Sheets of this kind, stacked 10 mm high, form the stator core of a small brushless tachometer.

- Magnet ring inside: 32 mm outside diameter, 8 mm long, six poles, up to 3,000 rpm.
- Carrier outside: bore 56.06 mm; the stack is glued in.
- Winding: nine coils, each of 70 turns of 0.25 mm wire round its own tooth, laid in through the slot mouths. A coil is 3 mm thick on each side and 5 mm long radially.
- The flux alternates at 150 Hz at full speed, and the signal should not be dulled by eddy currents.
- Quantity: 2,500 stacks a year.

Flux that alternates at 150 Hz calls for thin, insulated sheet, so I use M400-50A at 0.5 mm, 20 to a stack. That is 50,000 a year, which suits a progressive die: slots and bore first, then the blank.

The outside is 56 mm, which leaves 0.03 mm all round for glue. The 33 mm bore runs 0.5 mm from the magnet ring. Nine teeth of 4 mm carry the coils, between tips that end at radius 17.8 mm and a yoke that starts at 24.5 mm. That gives 6.7 mm of radial room for the 5 mm coil. Neighbouring coils stay about 3 mm apart at their inner ends, enough for a winding needle. The slot mouths are 2 mm, wide enough for the 0.25 mm wire, while the tips still cover most of the magnet.

The model, in OpenSCAD:

```openscad
// Tacho sheet.

$fn = 180;

eps = 0.01;
tacho_sheet_t = 0.5;
tacho_d = 56;
tacho_bore = 33;
tacho_slots = 9;
tacho_tooth_w = 4;
tacho_tip = 17.8;
tacho_yoke = 24.5;
tacho_mouth = 2;

// Children repeated around the centre, their x pointing outwards
module polar(r, n, start) {
    for (i = [0 : n - 1])
        rotate(start + i * 360 / n)
            translate([r, 0])
                children();
}

module sheet_profile() {
    difference() {
        union() {
            difference() {
                circle(d = tacho_d);
                circle(r = tacho_yoke);
            }
            circle(r = tacho_tip);
            polar((tacho_tip + tacho_yoke) / 2, tacho_slots, 90)
                square([tacho_yoke - tacho_tip + 2, tacho_tooth_w], center = true);
        }
        circle(d = tacho_bore);
        polar(tacho_tip, tacho_slots, 270)
            square([4, tacho_mouth], center = true);
    }
}

linear_extrude(height = tacho_sheet_t)
    sheet_profile();
```
